The buyer of a flat-packed stool joins its two side frames at the top with this rail, using hand tools and no glue. The rail also supports the disc under the seat. Measure from the middle of its level top.
- The legs' faces are 61.9 mm to each side at the top and spread 7 degrees going down. The legs' centre plane leans 7 degrees outboard, and the rail follows it.
- In that plane, each leg offers a level 8 mm hole, 9.5 mm deep, 11 mm below the top, for an 8 x 30 dowel that stays in the rail.
- A level 6 mm screw comes out of each leg 31 mm below the top, and reaches 37 mm past its face.
- A 5 x 55 countersunk screw, head 10 mm, rises through mid-length, 2.5 mm outboard, and needs 12 to 16 mm in the disc.
- Loads: 920 N down, 120 N up at mid-length.
- 40,000 a year.

Two fixings at each end share the work: the screw pulls the leg against the rail, and the dowel beside it takes shear and stops the rail twisting.

I use ash, moulded 20 mm thick and 40 mm deep, so the disc screw has 15 mm left for the disc. The ends are mitred to the legs' faces, 124 mm apart at the top and 134 mm at the bottom, and the holes are drilled in a jig.

The dowel holes are 8 mm across and 21.5 mm deep. Each dowel goes in 21 mm, which leaves 9 mm standing out. The screw pilots are 4.5 mm, three quarters of the screw, and 39 mm deep, so the tip never bottoms. The two pilots end 53 mm apart, well clear of the upright hole at mid-length. Both holes at each end follow the leaning section, so they stay in the middle of its thickness. The lower edges are broken by 1 mm.

CAD program (CadQuery, mm):

```python
"""Cross apron."""

from math import cos, radians, tan
import cadquery as cq

HEIGHT, FOOTPRINT = 620, 330
DISC_T = 20
DISC_GAP = 3
SPLAY = 7
LEG = 32
APRON_H, APRON_T, APRON_EDGE = 40, 20, 1
END_PLAY = 0.5
DOWEL_D, DOWEL_L, DOWEL_IN_LEG, DOWEL_DROP = 8, 30, 9, 11  # DIN 68150 dowel above each apron screw
APRON_SCREW_DROP = 31
FRAME_PILOT_D = 4.5
APRON_PILOT_DEPTH = 39
DISC_HEAD_D = 10
DISC_CLEAR_D = 6
SLOPE = tan(radians(SPLAY))
LEG_HALF = LEG / 2 / cos(radians(SPLAY))
LEG_TOP = HEIGHT - 2 * DISC_T - DISC_GAP
DISC_SCREW_OUT = APRON_H / 2 * SLOPE  # upright through the middle of a leaning apron


def leg_at(z):
    """From the stool's middle to a leg's centre line, along x or y, at height z."""
    return FOOTPRINT / 2 - LEG_HALF - z * SLOPE


def leg_face(z):
    """The same to the leg's inner faces."""
    return leg_at(z) - LEG_HALF


def apron_section():
    """Leans with the legs; top and bottom are level, and the lower edges are broken for the hand."""
    half = APRON_T / 2 / cos(radians(SPLAY))
    side = [(half, 0), (half, APRON_EDGE - APRON_H), (half - APRON_EDGE, -APRON_H)]
    return [(way * y + z * SLOPE, z) for way in (-1, 1) for y, z in side[::-way]]


def apron_blank():
    return (
        cq.Workplane("YZ")
        .polyline(apron_section())
        .close()
        .extrude(leg_at(LEG_TOP) + LEG_HALF, both=True)
        .faces("<Z")
        .workplane(origin=(0, -DISC_SCREW_OUT, -APRON_H))
        .cskHole(DISC_CLEAR_D, DISC_HEAD_D, 90)
    )


def apron_outline():
    """Front view between the legs' inner faces."""
    top, bottom = leg_face(LEG_TOP), leg_face(LEG_TOP - APRON_H)
    return [(-top, 0), (top, 0), (bottom, -APRON_H), (-bottom, -APRON_H)]


def apron_end_holes(end):
    """Dowel hole and screw pilot in one end of a cross apron: mouth, diameter, depth."""
    holes = (DOWEL_DROP, DOWEL_D, DOWEL_L - DOWEL_IN_LEG + END_PLAY), (APRON_SCREW_DROP, FRAME_PILOT_D, APRON_PILOT_DEPTH)
    return [((end * leg_face(LEG_TOP - drop), -drop * SLOPE, -drop), d, depth) for drop, d, depth in holes]


apron = apron_blank().intersect(
    cq.Workplane("XZ").polyline(apron_outline()).close().extrude(APRON_H, both=True)
)
for end in (1, -1):
    for mouth, d, depth in apron_end_holes(end):
        # drilled from outside, to clear the whole of the slanting mouth
        apron = apron.cut(cq.Workplane("YZ", origin=mouth).circle(d / 2).extrude(depth, both=True))

result = apron
```
